Under a drone's centre frame hangs a plastic bowl that shelters radios and leads. Its open top needs a finishing cover that stiffens the edge. 40 a year; rain, sun, only handling loads.

Datum: the bowl's upper edge, at the aircraft's centre; y points aft. The top 6 mm of the bowl is an upright collar to join to. The collar runs 1.9 inside this outline:
- sides at x = ±100, which from y = -54 forward flare out by 36 degrees;
- front: an arc of radius 185 through y = -135;
- rear: an arc of radius 165 through y = 112;
- corners rounded by 7.

Latch buttons swing above the outer part, down to 13.7 above the datum. Posts, radios and cables come down from the frame inside radius 86 and must pass freely, also when the bowl is lifted into place. One thin lead, the camera's supply, leaves the frame at radius 99, 26 above the datum, and bends inward to pass with them.

A thin, wide ring with a curved outline, 40 times a year, suits vacuum forming: ABS sheet over one simple tool, then the mouth is cut out and the part painted. Solvent cement joins it to the bowl.

The cap is a shallow tray turned upside down. Its skirt is 17 high and slips over the collar by 6, so rain runs down outside the joint. The walls are 1.7 thick, with 1 degree of draft to release them from the tool; the gap to the collar stays between 0.05 and about 0.3, which cement fills.

Its top lies 11 above the bowl's edge and so 2.7 under the swinging buttons. The flat top turns inward and stiffens the long, thin edge as a flange would. It is open over a circle of 184, which passes everything inside radius 86 with 6 to spare. The camera's supply lead would hang onto the flat top, so it is drawn in through the mouth before the bowl is lifted. The outer edge is rounded by 3, so the sheet doesn't thin there to a sharp corner.

CAD program (CadQuery, mm):

```python
"""Bowl cap. z = 0 is the skirt's lower edge, 6 below the bowl's upper edge."""

import math
import cadquery as cq

SKIN_R = 3
BOWL_BAND = 17
BOWL_DRAFT = 1
BOWL_CORNER_R = 7
BOWL_WALL = 1.7
BOWL_MOUTH = 184
BOWL_WAIST, BOWL_FLARE, BOWL_FRONT, BOWL_REAR = (100, -54), 36, (-135, 185), (112, 165)  # ends: place, radius


def sin(a):
    return math.sin(math.radians(a))


def cos(a):
    return math.cos(math.radians(a))


def bowl_plan(inset, corner):
    """Straight flanks that flare toward the nose, between two arcs."""
    x = BOWL_WAIST[0] - inset
    y = BOWL_WAIST[1] - inset * math.tan(math.radians(BOWL_FLARE / 2))
    flank = [(x + 120 * sin(BOWL_FLARE), y - 120 * cos(BOWL_FLARE)), (x, y), (x, 2 * BOWL_REAR[0])]
    plan = cq.Sketch().polygon([*flank, *[(-x, y) for x, y in flank[::-1]], flank[0]])
    for (end, radius), side in ((BOWL_FRONT, 1), (BOWL_REAR, -1)):
        plan = plan.push([(0, end + side * radius)]).circle(radius - inset, mode="i").reset()
    return plan.vertices().fillet(corner).reset()


def cap_body(inset):
    return (
        cq.Workplane("XY")
        .placeSketch(bowl_plan(inset, BOWL_CORNER_R - inset))
        .extrude(BOWL_BAND - inset, taper=BOWL_DRAFT)
        .faces(">Z")
        .edges()
        .fillet(SKIN_R - inset)
    )


mouth = cq.Workplane("XY").circle(BOWL_MOUTH / 2).extrude(BOWL_BAND)
cap = cap_body(0).cut(cap_body(BOWL_WALL)).cut(mouth)

result = cap
```
